- What it does: locks a lift-out spray tank into a drone's frame, against lifting and sliding fore and aft.
- Datum: centreline of the beam's underside; x toward the tank.
- Beam: 30 mm wide, with M4 threads at x = 0, y = ±14.
- Tank: side wall at x = 22, with a pocket 14 mm deep, centred on y = 0. At its floor it is 44.6 mm wide and its lower edge is 6.3 mm below the beam; from there its sides flare outward by 10°.
- Load: if the aircraft drops at 1 g beyond free fall, the full tank lifts with 340 N, shared by two keepers.
- It comes off whenever the tank is cleaned.
- Wet with chemicals at times. 1,000 a year.

A flat plate under the beam is enough, because a rising tank presses it up against the beam. I laser-cut it from 6 mm 5052, drill the two screw holes in a jig and anodise it.

Six millimetres fills the space above the pocket's lower edge, all but about 0.7 mm at the tongue's tip. At 44 mm wide, with rounded corners, it has about 1 mm at each end of the pocket, so the same tongue stops sliding. It reaches x = 34: 12 mm into the pocket, and 2 mm short of its floor.

With 170 N at the very tip, 19 mm from the beam's edge, bending is 170 × 19 / 264 mm³ = 12 MPa. The plate then levers on that edge and pulls the screws with 170 × 19 / 15 = 215 N, little for two M4. The corners are rounded, by 3 mm at the tongue and 6 mm at the back.

The model, in CadQuery:

```python
"""Tank keeper. Its tongue lies in a pocket of the tank's side, and holds the tank down and fore and aft.
Here the tongue points to -x, against the brief's x, and z = 0 is the plate's underside, 6 mm below the beam's."""

import cadquery as cq

BEAM_W = 30
CLEAR = {3: 3.4, 4: 4.5, 5: 5.5, 6: 6.6, 8: 9}  # ISO 273 clearance holes
KEEPER_W = 44
KEEPER_T = 6
KEEPER_REACH = 34
KEEPER_HOLES = [(0, y) for y in (-14, 14)]  # from the beam's middle

half = KEEPER_W / 2
keeper = (
    cq.Workplane("XY")
    .moveTo(-KEEPER_REACH, -half)
    .lineTo(BEAM_W / 2 - 3, -half)
    .lineTo(BEAM_W / 2 - 3, half)
    .lineTo(-KEEPER_REACH, half)
    .close()
    .extrude(KEEPER_T)
    .edges("|Z and <X").fillet(3)
    .edges("|Z and >X").fillet(6)
    .cut(cq.Workplane("XY").pushPoints(KEEPER_HOLES).circle(CLEAR[4] / 2).extrude(KEEPER_T))
)

result = keeper
```
